In a 12 kV drop-out fuse, the top of the fuse tube carries a rounded brass nose. This part takes the current from the nose to the line terminal and holds the nose until it is pulled free.

Positions are from the terminal bolt's axis on the bracket's top face: x toward the insulator's middle, z away from that face.

- Terminal: M10 bolt at x 0. The line's conductor is clamped on top.
- The bracket turns up into a tab with a 7 mm inside radius. The tab's outer face is at x 58 at the height of its M10 bolt, z 34.5, and leans 2° inward. The tab ends at z 48.5.
- Nose when shut: radius 6 mm, 17 mm wide, centre at x 94, z 128.6, resting on fixed ledges. It swings in from the +z side about a hinge at x 390, z 66.5.
- Contact force about 29 N, shared with a stainless strip behind this part.
- Hood cheeks stand 48 mm apart.
- 100 A continuous, outdoors. We need 20,000 a year.

One strip does the whole job, so no current has to cross a joint in galvanised steel. It is half-hard copper, 30 x 1.2 mm, formed in a progressive die and silver plated. At 100 A the 36 mm² section carries 2.8 A/mm². The 11 mm hole at the tab's bolt leaves 22.8 mm², or 4.4 A/mm², over a short neck.

From the terminal the strip lies on the bracket, follows the corner and runs up the tab. It leaves the tab just above its end and reaches about 80 mm to the nose as a free spring.

There it bends over the nose. The die forms this slope at 51° to the bracket's face, and the shut nose bends it back by some 6°, to 57°. That slope holds the nose down but lets a firm pull ride it out. Above the crest a 26 mm lead-in leans back 20° from square, so the arriving nose pushes the leaf aside.

The program draws the leaf as the die forms it. Formed to the shape that the shut nose holds, it would only touch the nose and press with 0 N. So the bend just above the tab turns 4° further, which sets the free catch 6 mm further toward +x, still 2 mm clear of the ledges. Pushed back by those 6 mm, over 86 mm from bend to nose, the copper gives about 15 N, and the stainless strip behind it must bring the other 14 N. That strip's designer is asked to turn its bend by the same 4°; formed to the shut position, it would add nothing.

The ledges come down with the hood, so the fitter holds the leaf back until they have passed the crest.

The bends at the catch have a 4.5 mm inside radius, over three thicknesses, so that half-hard copper does not crack. The end corners are rounded.

CAD program (CadQuery, mm):

```python
"""Upper leaf, drawn as the die forms it; the shut nose pushes its catch back by 6 mm.

The brief's datum is at x -204, z 71.5 here; the axes point the same way.
"""

import cadquery as cq
from math import cos, radians, sin, tan

SHED_D = (95, 79)
FITTING_FLAT = 19
AXIS_Z = SHED_D[0] / 2
HOLE_M10 = 11
PLATE_T = 5
PLATE_Z = AXIS_Z + FITTING_FLAT
PLATE_TOP = PLATE_Z + PLATE_T
UPPER_TERMINAL_X = -204
TAB_R = 7
TAB_END = 14
CLIP_L = 28
HOOD_AT = (-150, 0, 106)
HOOD_TILT = 2
HOOD_T = 2
LEAF_W = 30
LEAF_T = 1.2
LEAF_R = 4.5
BACKING_T = 1
BACKING_R = 5
CATCH_SLOPE, CATCH_L, LEAD_SLOPE, LEAD_L = 65, 5, 124, 26  # flanks of the upper leaf
SPRING_TURN = 4  # degrees that the bend above the tab turns further, to press on the nose
TRUNNION_AT = (186, 0, 138)
TOGGLE_L = 37.5
TOGGLE_TILT = 24.5
TUBE_TILT = 19.5
COLLAR_PITCH = 235
KNEE_AT, LATCH_AT, LATCH_TILT = (0, -46), (-11, -61), 10
TONGUE_T = 3
TONGUE_R = 3
NOSE_AT = (-21, -25.5)
NOSE_R = TONGUE_R + TONGUE_T
HOOD = cq.Location(HOOD_AT, (0, HOOD_TILT, 0))
TOGGLE = cq.Location(TRUNNION_AT, (0, TOGGLE_TILT, 0))
KNEE = TOGGLE * cq.Location((-TOGGLE_L, 0, 0), (0, TUBE_TILT - TOGGLE_TILT, 0))
LOWER = KNEE * cq.Location((0, 0, -KNEE_AT[1]))
UPPER = LOWER * cq.Location((-COLLAR_PITCH, 0, 0))
LATCH = UPPER * cq.Location((LATCH_AT[0], 0, LATCH_AT[1]), (0, LATCH_TILT - TUBE_TILT, 0))


def xz(frame, x=0, z=0):
    position = (frame * cq.Location((x, 0, z))).toTuple()[0]
    return position[0], position[2]


def polar(start, length, angle):
    return start[0] + length * cos(radians(angle)), start[1] + length * sin(radians(angle))


def strip(points, radii, t):
    """The edge view of bent strip, from a line and its bend radii."""
    points = [cq.Vector(*p) for p in points]
    headings = [(b - a).normalized() for a, b in zip(points, points[1:])]

    # points along the middle of the strip, each with its heading: three to a bend
    middle = [(points[0], headings[0])]
    for corner, before, after, r in zip(points[1:-1], headings, headings[1:], radii):
        half = before.getAngle(after) / 2
        inward = (after - before).normalized()
        middle += [
            (corner - before * (r * tan(half)), before),
            (corner + inward * (r / cos(half) - r), (before + after).normalized()),
            (corner + after * (r * tan(half)), after),
        ]
    middle.append((points[-1], headings[-1]))

    left, right = [[p + cq.Vector(-d.y, d.x) * (s * t / 2) for p, d in middle] for s in (1, -1)]
    right.reverse()
    sketch = cq.Workplane("XZ").moveTo(left[0].x, left[0].y)
    for side in (left, right):
        if side is right:
            sketch = sketch.lineTo(side[0].x, side[0].y)
        for i in range(1, len(side) - 1, 3):
            sketch = sketch.lineTo(side[i].x, side[i].y).threePointArc(side[i + 1], side[i + 2])
        sketch = sketch.lineTo(side[-1].x, side[-1].y)
    return sketch.close()


TAB_X = HOOD_T + BACKING_T + LEAF_T  # hood, backing spring and leaf are stacked on the bracket's tab


def tab_corner(x, z):
    """Where the line up the tab, x from the hood's back, meets the level z."""
    return HOOD_AT[0] + x / cos(radians(HOOD_TILT)) + (z - HOOD_AT[2]) * tan(radians(HOOD_TILT)), z


TOUCH = polar(NOSE_AT, NOSE_R + LEAF_T / 2, CATCH_SLOPE + 90)
NOTCH, CREST = polar(TOUCH, -CATCH_L, CATCH_SLOPE), polar(TOUCH, CATCH_L, CATCH_SLOPE)
ROOT = xz(HOOD, TAB_X - LEAF_T / 2, TAB_END + 3)  # the bend just above the tab
# the shut nose's frame, turned about that bend to where the free leaf stands
FREE = cq.Location((ROOT[0], 0, ROOT[1]), (0, SPRING_TURN, 0)) * cq.Location((-ROOT[0], 0, -ROOT[1])) * LATCH
UPPER_LEAF = [
    (UPPER_TERMINAL_X - CLIP_L / 2, PLATE_TOP + LEAF_T / 2),
    tab_corner(TAB_X - LEAF_T / 2, PLATE_TOP + LEAF_T / 2),
    ROOT,
    xz(FREE, *NOTCH),
    xz(FREE, *CREST),
    xz(FREE, *polar(CREST, LEAD_L, LEAD_SLOPE)),
]
LEAF_BEND, BACKED_BEND = LEAF_R + LEAF_T / 2, BACKING_R + BACKING_T + LEAF_T / 2

part = strip(UPPER_LEAF, [TAB_R - LEAF_T / 2, BACKED_BEND] + 2 * [LEAF_BEND], LEAF_T).extrude(LEAF_W / 2, both=True)

# round the four corners of the strip
part = part.faces("<X").edges("not |Y").fillet(6)
part = part.faces(">Z").edges("not |Y").fillet(6)

# bolt holes in the foot and in the tab
foot_hole = (
    cq.Workplane("XY", origin=(UPPER_TERMINAL_X, 0, PLATE_TOP))
    .circle(HOLE_M10 / 2)
    .extrude(10, both=True)
)
tab_hole = (
    cq.Workplane(cq.Plane(HOOD * cq.Location((0, 0, 0), (0, 90, 0))))
    .circle(HOLE_M10 / 2)
    .extrude(10, both=True)
)

result = part.cut(foot_hole).cut(tab_hole)
```
